The steered drive of a warehouse truck hangs on two parallel links, one above the other. Two of these cheeks stand on the drive's steel seat plate, one on either side of the links, and hold the link pins.

Datum is the lower pin's axis, which is level:

- upper pin 110 mm above, both pins 20 mm in diameter
- seat plate's top face 37 mm below; its edge is 42 mm away on the chassis side
- a sensor's nut stands on the seat 51 mm away on the other side
- the links, with their bush flanges, take 123 mm between the cheeks

With the wheel turned across the truck and skidding, each cheek gets 8.5 kN at the lower pin and 7 kN the opposite way at the upper, both level and in its own plane.

Make 400 a year. The pins must line up through both cheeks.

The two pin forces nearly cancel and leave a bending moment, largest at the lower pin: 7 kN x 110 mm = 770 N m. A plate 15 mm thick and about 74 mm wide there, less its 20 mm hole, sees about 64 MPa. The pin's pressure is 8,500 / (20 x 15) = 28 MPa.

The outline is laser-cut from S355 and welded to the seat. It is widest at the foot, 78 mm, because the weld has to take the moment into the seat. The foot reaches 30 mm to the chassis side and 48 mm the other way, just clear of the sensor's nut. Above, it tapers to 58 mm and ends 28 mm over the upper pin with 22 mm corners.

Both bores are laser-cut to 18 mm only, since a laser-cut edge is too rough and tapered for a pin. They are finished to 20 mm after both cheeks are welded to the seat, each pair in one line through both cheeks, because the weld pulls the cheeks by more than the pins' play.

CAD program (FreeCAD, mm):

```python
"""Seat cheek, drawn flat about the lower pin's axis: y is up, and x points away from the chassis. SEAT_Z and LINK_Z are heights over the floor."""

import FreeCAD as App
import Part
from FreeCAD import Vector

PIN_D = 20
SEAT_Z = 315
SEAT_T = 20
SEAT_TOP = SEAT_Z + SEAT_T
LINK_Z = (372, 482)
LINK_LUG_T = 15

LINK_RISE = LINK_Z[1] - LINK_Z[0]

foot = SEAT_TOP - LINK_Z[0]
points = [(-30, foot), (48, foot), (28, LINK_RISE + 28), (-30, LINK_RISE + 28)]
outline = Part.makePolygon([Vector(x, y, 0) for x, y in points + points[:1]])
part = Part.Face(outline).extrude(Vector(0, 0, LINK_LUG_T))

# the two upright edges at the top
corners = [e for e in part.Edges
           if abs(e.CenterOfMass.z - LINK_LUG_T / 2) < 0.01 and e.CenterOfMass.y > LINK_RISE]
part = part.makeFillet(22, corners)

for y in (0, LINK_RISE):  # as finished after welding; the laser cuts them to 18
    part = part.cut(Part.makeCylinder(PIN_D / 2, LINK_LUG_T, Vector(0, y, 0)))

result = part
Part.show(result)
```
